Under our robot, a 9 mm steel ball at each end steadies it. Please design the housing above the ball, 80,000 a year.

Heights are from the shell's inner floor, on the ball's axis. The ball's centre rests at 0.4 mm and may rise 2.1 mm, then must stop. A ring level with the floor, 16.2 mm across with a 9.4 mm opening, holds the ball from below and needs holding down. On the ball sits a sprung acetal plunger, 5.9 mm across, whose top moves between 7.9 and 10.0 mm. Its spring presses with 1.3 N at most. Steel plates lie above, from 10.1 mm.

Two screw posts for 2 mm screws end at 4.6 mm, 8 mm to each side and 7.5 mm toward the robot's middle. A circuit board shares these screws, with its underside at 6.1 mm and its edge 4.5 mm from the ball's axis.

A cat's weight can come on one ball: 54 N. Dust gets in, and nobody will oil it.

Ball and plunger both slide here without oil, which points to acetal, moulded. Acetal wears faster on the acetal plunger than on the steel ball, but there only the spring's 1.3 N presses, so it will do.

The lower part is a cup, 12.4 mm across, whose foot holds the ring down. The ball has 0.1 mm of play a side in it. Above, a 45° cone stops the ball after exactly 2.1 mm.

From there a tower with a 6.1 mm bore guides the plunger. Its outer radius of 4.25 mm just clears the circuit board. It ends at 10.0 mm, 0.1 mm under the steel plates, so a hard knock goes mainly into them and spares the two small screws. At the tower's narrow rim, 54 N over 19 mm² is 2.8 MPa.

Two ears, 1.5 mm thick, fill the height between the posts and the board. The ball's socket and the ears come from one half of the mould, the tower and its bore from the other, so no slides are needed.

The part in build123d (millimetres):

```python
"""Caster cup. Heights are from the wheels' axle, so the shell's inner floor is at z = -39.7; x and y are from the ball's axis, but CASTER_Y and FLOOR_SCREW are from the robot's middle. Its ears point to +y, the robot's middle. The ball stops in its cone, and its tower guides the plunger and hands a knock to the ballast plates."""

import math
from build123d import *

WALL = 2
BELLY = -41.7
RIB = 1.2
FIT = 0.1  # the tower's gap under the ballast plates
CASTER_Y = 18.5
BALL_D = 9
BALL_Z = -39.3
CUP_D = 12.4
CUP_TOP = -33.6
CUP_EAR = 1.5
CASTER_TRAVEL = BELLY - BALL_Z + BALL_D / 2  # a ball gives until it is flush with the underside
PLUNGER_D = 5.9
PLUNGER_PLAY = 0.2
FLOOR_SCREW = (8, 11)  # hold the caster cups and the switch board
BALLAST_Z = -29.6
CLEAR = 2.3
BASE = (Align.CENTER, Align.CENTER, Align.MIN)
FLOOR = BELLY + WALL

ears = [(way * FLOOR_SCREW[0], CASTER_Y - FLOOR_SCREW[1]) for way in (-1, 1)]
bore, room, top = (PLUNGER_D + PLUNGER_PLAY) / 2, (BALL_D + PLUNGER_PLAY) / 2, BALLAST_Z - FIT
apex = BALL_Z + CASTER_TRAVEL + BALL_D / 2 * math.sqrt(2)
with BuildPart() as cup:
    with Locations((0, 0, FLOOR)):
        Cone(CUP_D / 2 - 0.1, CUP_D / 2, CUP_TOP - FLOOR, align=BASE)
    with BuildSketch(Plane.XY.offset(CUP_TOP)):
        for ear in ears:
            SlotCenterPoint(Vector(ear) / 2, ear, 5)
        with Locations(*ears):
            Circle(CLEAR / 2, mode=Mode.SUBTRACT)
    extrude(amount=-CUP_EAR)
    with Locations((0, 0, CUP_TOP)):
        Cone(bore + RIB, bore + RIB - 0.1, top - CUP_TOP, align=BASE)
    with BuildSketch(Plane.XZ):
        Polygon((0, FLOOR), (room + 0.03, FLOOR), (room, apex - room), (bore, apex - bore), (bore + 0.04, top - 0.3), (bore + 0.3, top), (0, top), align=None)
    revolve(axis=Axis.Z, mode=Mode.SUBTRACT)

result = cup.part
```
